Between the two wheel arches of an off-road vehicle's side housing lies a low bay, and this piece is its bottom. Take the outer face of the upright inner wall as datum. The floor level is 1,325 mm above the ground, the side skin stands 588 mm out, and the arches rise at 44 degrees from two lines 300 mm apart. The arches turn down toward the wall at 45 degrees from 98 mm out, and the floor must follow them. Arches, side and wall are 2 mm aluminium sheet. The wall has four 4.2 mm rivet holes for this piece, 112 mm below the floor level, 50 and 150 mm to each side of the middle. Two devices stand on it, centred 298 and 483 mm out. Their M6 screws, put in from below, are 168 x 106 mm and 108 x 76 mm apart (out from the wall x along it), and they weigh up to 5.4 and 1.8 kg. Water that gets in must run out. Wheels throw mud from below. We need 120 a year, one pattern for both sides of the vehicle.

A folded tray of 2 mm aluminium 5052-H32 suits two light devices and can be welded to arches and side. It is laser-cut and bent.

The flat part runs from the 98 mm line to 623 mm out, so it passes under the side skin and leaves a lip beyond it. Toward the wall the sheet drops 96 mm at 45 degrees, in line with the arches, and ends in a 28 mm upright tab with four rivet holes. Because the arches spread as they fall, the piece widens from 297 mm at the floor to about 398 mm at the foot of the tab, about 1.5 mm short of each arch at the underside for the weld. At the top of the flat part, the end of the arch's 2 mm sheet leans 1.4 mm over this gap and all but closes it. The creases have a 10 mm inside radius.

Water collects in the groove between slope and wall. Round 8 mm drains low on the sloping part would let it stand there about 21 mm deep. So each of the two drains is a slot 8 mm wide and 16 mm long that runs across the lower crease and is centred on it. It ends more than 3 mm below the bottom of the groove, and the water runs out. The eight 6.6 mm device holes lie symmetrically about the middle, so the same piece fits either side of the vehicle when turned round.

CAD program (FreeCAD, mm):

```python
"""Bay floor. The bottom of the equipment bay between two arches.

x counts outward from the vehicle's middle, so the outer face of the inner wall lies at x = 602. y runs along the wall from the middle of the bay, and z counts up from the ground.
"""

import math
import FreeCAD as App
import Part
from FreeCAD import Vector


def tan(degrees):
    return math.tan(math.radians(degrees))


WALL_X = 600
SKIN = 2
HULL_X = WALL_X + SKIN
CREASE_R = 10
ARCH_Z, ARCH_IN, VALLEY_Y, VALLEY_Z = 1766, 600, 150, 1325
ARCH_RISE = math.degrees(math.atan2(ARCH_Z - VALLEY_Z, ARCH_IN - VALLEY_Y))
COVE_X = 700
COVE = 96
TAB = 28
LIP_X = 1225
FOOT_W = 18


def half_width(z):
    """Half the width of the sheet at height z, just clear of the arches."""
    return arch(VALLEY_Z - z)[0] - 1.45


def panel(start, end, normal):
    """A flat panel between two points of the section, with its thickness along the normal."""
    a, b = Vector(0, half_width(start.z), 0), Vector(0, half_width(end.z), 0)
    corners = [start - a, start + a, end + b, end - b]
    return Part.Face(Part.makePolygon(corners + corners[:1])).extrude(normal * SKIN)


def bend(start, normal):
    """A bend down by 45 degrees that carries on from the end of a panel."""
    a, t = Vector(0, half_width(start.z), 0), normal * SKIN
    corners = [start + a, start - a, start - a + t, start + a + t]
    return Part.Face(Part.makePolygon(corners + corners[:1])).revolve(start - normal * CREASE_R, Vector(0, -1, 0), 45)


def holes(spots, d, depth, way):
    return [Part.makeCylinder(d / 2, depth, spot, way) for spot in spots]


def spread(first, last, count):
    return [first + (last - first) * (k / (count - 1)) for k in range(count)]


def corners_of(half_x, half_y, z=0):
    return [Vector(i * half_x, j * half_y, z) for i in (-1, 1) for j in (-1, 1)]


OUT = Vector(1, 0, 0)
UP = Vector(0, 0, 1)


def arch(below=0):
    """Foot of a wheel arch, as (y, z)."""
    return VALLEY_Y + below * tan(ARCH_RISE / 2), VALLEY_Z - below


VALLEY_RIVETS = [Vector(WALL_X, y, VALLEY_Z - COVE - 16) for y in spread(-150, 150, 4)]

FLOOR_UNIT, RESCUE_UNIT = (150, 130), (90, 100)
UNITS = {
    "Buffer battery": (FLOOR_UNIT, Vector(900, 0, VALLEY_Z + SKIN)),
    "Release pump": (RESCUE_UNIT, Vector(1085, 0, VALLEY_Z + SKIN)),
}


def feet(name, z):
    w, l = UNITS[name][0]
    return corners_of((w + FOOT_W) / 2, l / 2 - 12, z)


def foot_screws(*names, z):
    return [UNITS[name][1] + spot for name in names for spot in feet(name, z)]


BAY_SCREWS = foot_screws("Buffer battery", "Release pump", z=-SKIN)


def drain(y, length=16, width=8, depth=5):
    """Cutter for a slot across the lower crease, square to the middle of it."""
    r, c = width / 2, (length - width) / 2
    outline = Part.Wire([
        Part.LineSegment(Vector(-c, -r, -depth), Vector(c, -r, -depth)).toShape(),
        Part.Arc(Vector(c, -r, -depth), Vector(c + r, 0, -depth), Vector(c, r, -depth)).toShape(),
        Part.LineSegment(Vector(c, r, -depth), Vector(-c, r, -depth)).toShape(),
        Part.Arc(Vector(-c, r, -depth), Vector(-c - r, 0, -depth), Vector(-c, -r, -depth)).toShape(),
    ])
    slot = Part.Face(outline).extrude(Vector(0, 0, 2 * depth))
    slot.Placement = App.Placement(Vector(HULL_X + SKIN, y, VALLEY_Z - COVE), App.Rotation(Vector(0, 1, 0), -67.5))
    return slot


# creases and ends of the sheet's lower face
lip = Vector(LIP_X, 0, VALLEY_Z)
upper = Vector(COVE_X, 0, VALLEY_Z)
lower = Vector(HULL_X + SKIN, 0, VALLEY_Z - COVE)
tab_end = Vector(HULL_X + SKIN, 0, VALLEY_Z - COVE - TAB)

setback = CREASE_R * tan(22.5)
down_slope = Vector(-1, 0, -1).normalize()
slope_normal = Vector(-1, 0, 1).normalize()
floor_end = upper + OUT * setback
slope_start = upper + down_slope * setback
slope_end = lower - down_slope * setback
tab_start = lower - UP * setback

sheet = panel(lip, floor_end, UP).multiFuse([
    bend(floor_end, UP),
    panel(slope_start, slope_end, slope_normal),
    bend(slope_end, slope_normal),
    panel(tab_start, tab_end, Vector(-1, 0, 0)),
]).removeSplitter()

cutters = holes(VALLEY_RIVETS, 4.2, 6, OUT)
cutters += holes(BAY_SCREWS, 6.6, 6, UP)
cutters += [drain(y) for y in (-100, 100)]  # drains, square to the middle of the lower crease

result = sheet.cut(cutters)
Part.show(result)
```
